Two of these fix the posts of an overhead frame to a grooming table's short ends, by hand, and come off for transport. Origin: the post's axis, level with the mat.

The post is vertical 20 x 20 mm tube with 2 mm corners. The top is 20 mm thick. Its edge band starts 16.5 mm from the axis, with a lip 1.2 mm high ending at 22.5 mm, and hangs 2 mm below the board. An M8 hand screw with a swivel pad, 25 mm across and 10 mm thick, pushes up on the board. Another M8 screw pushes a 1.5 mm steel shoe against the post's outer face. The shoe is 21.8 mm wide, from 26 mm above its screw to 8 mm below, then has a barbed tail to 33 mm below that snaps past a ledge 16.4 mm wide and 2 mm long.

Loads: 228 N down the post, or 114 N sideways along the edge, 700 mm up. Wet use; 40,000 a year.

The sideways pull rules: 114 N x 0.7 m = 80 N m tries to roll the clamp along the edge. The upper jaw is therefore about 55 mm wide and stands on its outer walls, 23 mm either side of the middle. The pad then carries 80 / 0.023 = 3.5 kN.

I mould the clamp in polyarylamide with 50% glass round two steel nuts, with slides for the socket and jaws. The upper jaw is a box of four cells and the lower one has three ribs, which gives depth with thin walls. Radii of 4.5 and 8 mm ease the jaw roots. I estimate 65 MPa in the jaws and over twice that at the corners of the radii, so this needs testing. Wet PA6-GF30 breaks at about 110 MPa, so at 130 MPa or more it is at least 20 MPa too weak there: a clamp of it can crack under the sideways pull and let the frame fall. Polyarylamide with 50% glass breaks at about 250 MPa and takes up little water; the test has to be passed in that. It needs a hot mould, at 120 to 140 °C.

The lower jaw lies 36 mm down. Less the pad that leaves 26 mm, enough to pass the 23.2 mm over the band.

The post's socket is 82 mm tall. Two slanted corners on the table side run its whole height, and the shoe wedges the post into them, which takes up play both ways.

The model, in CadQuery:

```python
"""Clamp, of polyarylamide with 50% glass. Origin on the post's axis, level with the mat; the jaws point to +x."""

from math import radians, sqrt, tan
import cadquery as cq

TOP_L = 915
SQUARE = 20
SQUARE_R = 2
POST_X = 474
DRAFT, CORE_DRAFT, SOCKET_PLAY, SOCKET_LAND = 1, 0.6, 0.6, 16
SEAT_AT = (SQUARE / 2 - SQUARE_R) * sqrt(2) + SQUARE_R  # from a tube's axis to its rounded corners
SHOE_T = 1.5
SHOE_W = 21.8
SHOE_LIFT, SHOE_REACH, SHOE_PLAY, WAIST_L = SOCKET_PLAY / 2, 0.4, 0.2, 2  # its travel back and forward in its slot
TAIL_W = 16
BARB = 0.8
BLEND_D, BLEND_H = 25.5, 4  # flared root of the boss over that slot
SHOE_FOOT, SHOE_BACK = -SOCKET_LAND / 2, SQUARE / 2 + SHOE_T + SHOE_LIFT
STUD_HOLE = 9
HEX_AF = 13
NUT_H = 6.8
BOSS_D = 21
CLAMP_BACK, CLAMP_W, CLAMP_TOP, CLAMP_BOTTOM, POST_KNOB_Z, CLAMP_BOSS, SPINE_R = 14.5, 28, 23, -59, -11, 26, 2
THROAT = POST_X - TOP_L / 2 - 2.3  # clear of the band, with room for the radius at the jaw's root
JAW_L, JAW_ROOT_W, JAW_TIP_W, JAW_ROOT_T, JAW_TIP_T, JAW_ROOT_R, JAW_TIP_R = 78, 55, 53, 16, 13, 11, 3
JAW_BACK, JAW_SEAT, LIP_ROOM = -12.5, 25, 2  # the jaw clears the band's lip, and bears on the mat from JAW_SEAT on
GUSSET_L, GUSSET_W, GUSSET_TOP = 44, 4, 22
CELL_W, CELL_Y, CELL_Z, CELL_END, CELL_OPEN = 9.8, (6.2, 18.3), (3.6, 11.6), (THROAT - 1.5, -9), 50  # the upper jaw is a box of four cells, open below only near its tip
RAIL_Y, THROAT_R = CELL_Y[1] + CELL_W / 2, (4.5, 8)  # the jaw stands on its outer walls; radii at the upper and lower jaw's root
LOWER_Z, LOWER_T, LOWER_W, LOWER_TIP_W, KEEL_Z, KEEL_RISE, JAW_SCREW_X = -36, 4.2, 40, 28, -53, 32, 48
KEEL_W, KEEL_WALL, KEEL_END = 25, 3.7, JAW_SCREW_X - 2  # three ribs
COVE = cq.Vector(THROAT + THROAT_R[1] - 0.1, 0, LOWER_Z + THROAT_R[1] - 0.1)  # centre of the lower jaw's radius


def rounded(width, height, radius):
    return cq.Sketch().rect(width, height).vertices().fillet(radius)


def drafted(workplane, width, height, radius, length, taper):
    """A rounded bar along the workplane's normal; it gets slimmer with a positive taper."""
    inset = abs(length) * tan(radians(taper))
    end = rounded(width - 2 * inset, height - 2 * inset, radius - inset)
    return workplane.placeSketch(
        rounded(width, height, radius), end.moved(cq.Location(cq.Vector(0, 0, length)))
    ).loft()


def flared(width, height, radius, length, land):
    """A rounded bar along +z, straight over its land and wider from there on."""
    part = cq.Workplane("XY").placeSketch(rounded(width, height, radius)).extrude(land)
    if length > land:
        top = cq.Workplane("XY", origin=(0, 0, land))
        part = part.union(drafted(top, width, height, radius, length - land, -CORE_DRAFT))
    return part


def socket(length, land, seat=JAW_L):
    """Room for a square tube 20 x 20 along +z. Its walls have draft, but the two corners on +x are a V that runs straight from end to end:
    the screw's shoe wedges the tube into it, which takes up the play both ways"""
    core = flared(SQUARE + SOCKET_PLAY, SQUARE + SOCKET_PLAY, 1, length, land)
    corner = cq.Workplane("XY").box(SQUARE, SQUARE, seat, centered=(False, True, False)).translate((SEAT_AT, 0, 0))
    for angle in (-45, 45):
        core = core.cut(corner.rotate((0, 0, 0), (0, 0, 1), angle))
    return core


def shoe_slot(width, length, land):
    """Room for the shoe in the socket's wall on -x."""
    depth = SHOE_LIFT + SHOE_T + SHOE_REACH
    slot = flared(depth, width + 2 * SHOE_PLAY, SHOE_PLAY, length, land)
    return slot.translate((depth / 2 - SHOE_BACK, 0, 0))


def post_cores(length):
    """A post's socket from above and below, with the shoe's slot; the cores meet under its waist. The side walls overhang the shoe's edges."""
    meet = (0, 0, SHOE_FOOT - WAIST_L)
    upper = (
        socket(length, SOCKET_LAND + WAIST_L).translate(meet)
        .union(shoe_slot(TAIL_W, WAIST_L, WAIST_L).translate(meet))
        .union(shoe_slot(SHOE_W, length - WAIST_L, SOCKET_LAND).translate((0, 0, SHOE_FOOT)))
    )
    lower = socket(length, WAIST_L).union(shoe_slot(TAIL_W + 2 * BARB, length, WAIST_L))
    return upper, lower.rotate((0, 0, 0), (1, 0, 0), 180).translate(meet)


def boss(length):
    """Holds a nut that stands on z = 0."""
    return cq.Workplane("XY").circle(BOSS_D / 2).extrude(length, taper=DRAFT).faces(">Z").edges().fillet(2.5)


def blend(face):
    """Carries the nut's pull over the shoe's slot into the side walls; the wall's face lies so far from the post's axis."""
    foot = cq.Vector(0, 0, face - SHOE_BACK - 0.5)
    return cq.Workplane(obj=cq.Solid.makeCone(BLEND_D / 2, BOSS_D / 2 - 0.3, BLEND_H, foot))


def nut_room(length):
    """The nut, and the stud's way to it."""
    way = cq.Solid.makeCone(STUD_HOLE / 2, STUD_HOLE / 2 + length * tan(radians(DRAFT)), length, cq.Vector(0, 0, NUT_H))
    return cq.Workplane("XY").polygon(6, HEX_AF * 2 / sqrt(3)).extrude(NUT_H).union(way)


CLAMP_SOCKET = (0, 0, POST_KNOB_Z)
CLAMP_NUTS = [
    cq.Location(cq.Vector(-SHOE_BACK, 0, POST_KNOB_Z), cq.Vector(0, 1, 0), -90),
    cq.Location(cq.Vector(JAW_SCREW_X, 0, LOWER_Z), cq.Vector(1, 0, 0), 180),
]


def clamp_cores(length=JAW_L):
    """Socket from above and below, pockets between the lower jaw's ribs, cells and sole of the upper jaw."""
    pocket_w, pocket_l = (KEEL_W - 3 * KEEL_WALL) / 2, JAW_SCREW_X - THROAT
    pockets = (
        cq.Workplane("XY", origin=(THROAT - 1.2 + pocket_l / 2, 0, LOWER_Z - length / 2))
        .rarray(1, pocket_w + KEEL_WALL, 1, 2)
        .placeSketch(rounded(pocket_l, pocket_w + 0.5, 1.5))
        .extrude(length / 2, taper=CORE_DRAFT)
    )
    ceiling = (  # their ceiling follows the jaw's radius
        cq.Workplane("XZ", origin=(COVE.x + JAW_L / 2, KEEL_W, COVE.z))
        .slot2D(JAW_L + 2 * (THROAT_R[1] + LOWER_T), 2 * (THROAT_R[1] + LOWER_T))
        .extrude(2 * KEEL_W)
    )
    screw = cq.Solid.makeCone(BOSS_D / 2, BOSS_D / 2 - length * tan(radians(DRAFT)), length)
    pockets = pockets.cut(ceiling).cut(screw.moved(CLAMP_NUTS[1]))

    cells = cq.Workplane("XY")
    for y, closed_end in zip(CELL_Y, CELL_END):
        for floor, end in ((CELL_Z[0], closed_end), (-JAW_TIP_T / 2, CELL_OPEN)):
            for side in (-y, y):
                tip = cq.Workplane("YZ", origin=(JAW_L + 1, side, (CELL_Z[1] + floor) / 2))
                cells = cells.union(drafted(tip, CELL_W, CELL_Z[1] - floor, 1.5, end - JAW_L - 1, CORE_DRAFT))
    sole_l = JAW_L + 1 - JAW_SEAT + LIP_ROOM
    sole_top = (JAW_L + 1 - JAW_SEAT) * tan(radians(CORE_DRAFT))
    inset = sole_l * tan(radians(CORE_DRAFT))
    cells = cells.union(
        cq.Workplane("YZ", origin=(JAW_L + 1, 0, sole_top - JAW_TIP_T / 2))
        .rect(2 * RAIL_Y + 1, JAW_TIP_T)
        .workplane(offset=-sole_l)
        .rect(2 * RAIL_Y + 1 - 2 * inset, JAW_TIP_T - 2 * inset)
        .loft()
    )
    return *(core.translate(CLAMP_SOCKET) for core in post_cores(length)), pockets, cells


def flank(points, width):
    """A side outline, drafted away from the clamp's middle plane."""
    middle = cq.Wire.makePolygon([cq.Vector(x, z, 0) for x, z in points], close=True)
    side = middle.offset2D(-width / 2 * tan(radians(DRAFT)), "intersection")[0]
    side = side.moved(cq.Location(cq.Vector(0, 0, width / 2)))
    half = cq.Workplane(obj=cq.Solid.makeLoft([middle, side])).rotate((0, 0, 0), (1, 0, 0), 90)
    return half.union(half.mirror("XZ"))


def jaw_blank(z, height, back_w, tip_w, tip, back_r, tip_r):
    return (
        cq.Workplane("XY", origin=(0, 0, z))
        .polyline([(JAW_BACK, -back_w / 2), (tip, -tip_w / 2), (tip, tip_w / 2), (JAW_BACK, back_w / 2)])
        .close()
        .extrude(height)
        .edges("|Z and >X").fillet(tip_r)
        .edges("|Z and <X").fillet(back_r)
    )


sole, tip = -RAIL_Y * tan(radians(DRAFT)), JAW_SCREW_X + LOWER_TIP_W / 2
upper = jaw_blank(-CLAMP_TOP, 2 * CLAMP_TOP, JAW_ROOT_W, JAW_TIP_W, JAW_L, JAW_ROOT_R, JAW_TIP_R).intersect(
    flank([(JAW_BACK, LIP_ROOM), (JAW_SEAT - LIP_ROOM, LIP_ROOM), (JAW_SEAT, sole), (JAW_L, sole), (JAW_L, JAW_TIP_T), (JAW_BACK, JAW_ROOT_T)], 2 * JAW_ROOT_W)
)
upper = (
    upper.faces(cq.selectors.NearestToPointSelector((JAW_L / 2, -JAW_ROOT_W / 4, JAW_ROOT_T)))
    .edges("not(<X or >X)")
    .fillet(2)
)
lower = jaw_blank(LOWER_Z, -LOWER_T, LOWER_W, LOWER_TIP_W, tip, JAW_TIP_R, BOSS_D / 2).intersect(
    flank([(JAW_BACK, LOWER_Z - LOWER_T), (tip, LOWER_Z - LOWER_T), (tip, LOWER_Z), (JAW_BACK, LOWER_Z)], 2 * LOWER_W)
)
# the lower jaw's radius
cove = cq.Workplane(
    obj=cq.Solid.makeCone(THROAT_R[1], THROAT_R[1] + CLAMP_W * tan(radians(DRAFT)), CLAMP_W, COVE, cq.Vector(0, 1, 0))
)
root = (
    flank([(0, LOWER_Z - 1), (COVE.x, LOWER_Z - 1), (COVE.x, COVE.z), (0, COVE.z)], CLAMP_W - 2 * SPINE_R - 1)
    .cut(cove)
    .cut(cove.mirror("XZ"))
)

clamp = (
    flank([(-CLAMP_BACK, CLAMP_BOTTOM), (THROAT, CLAMP_BOTTOM), (THROAT, CLAMP_TOP), (-CLAMP_BACK, CLAMP_TOP)], CLAMP_W)
    .faces("<Y or >Y").edges().fillet(SPINE_R)
    .union(upper)
)
clamp = clamp.edges(
    cq.selectors.BoxSelector((JAW_BACK + 1, -CLAMP_W / 2 - 1, 0), (THROAT + 1, CLAMP_W / 2 + 1, LIP_ROOM + 1))
).fillet(THROAT_R[0])
clamp = (
    clamp.union(lower)
    .union(root)
    .union(flank([(0, JAW_TIP_T), (GUSSET_L, JAW_TIP_T), (GUSSET_L, JAW_TIP_T + 1.5), (THROAT - 1, GUSSET_TOP), (0, GUSSET_TOP)], GUSSET_W))
    .union(flank([(0, CLAMP_BOTTOM + 1), (THROAT - 1, CLAMP_BOTTOM + 1), (KEEL_RISE, KEEL_Z), (KEEL_END, KEEL_Z), (KEEL_END, LOWER_Z - 1), (0, LOWER_Z - 1)], KEEL_W))
    .union(boss(LOWER_Z - KEEL_Z).translate((0, 0, 1)).val().moved(CLAMP_NUTS[1]))
    .union(boss(CLAMP_BOSS - SHOE_BACK).val().moved(CLAMP_NUTS[0]))
    .union(blend(CLAMP_BACK).val().moved(CLAMP_NUTS[0]))
)
for nut in CLAMP_NUTS:
    clamp = clamp.cut(nut_room(CLAMP_BOSS).val().moved(nut))
for core in clamp_cores():
    clamp = clamp.cut(core)

result = clamp
```
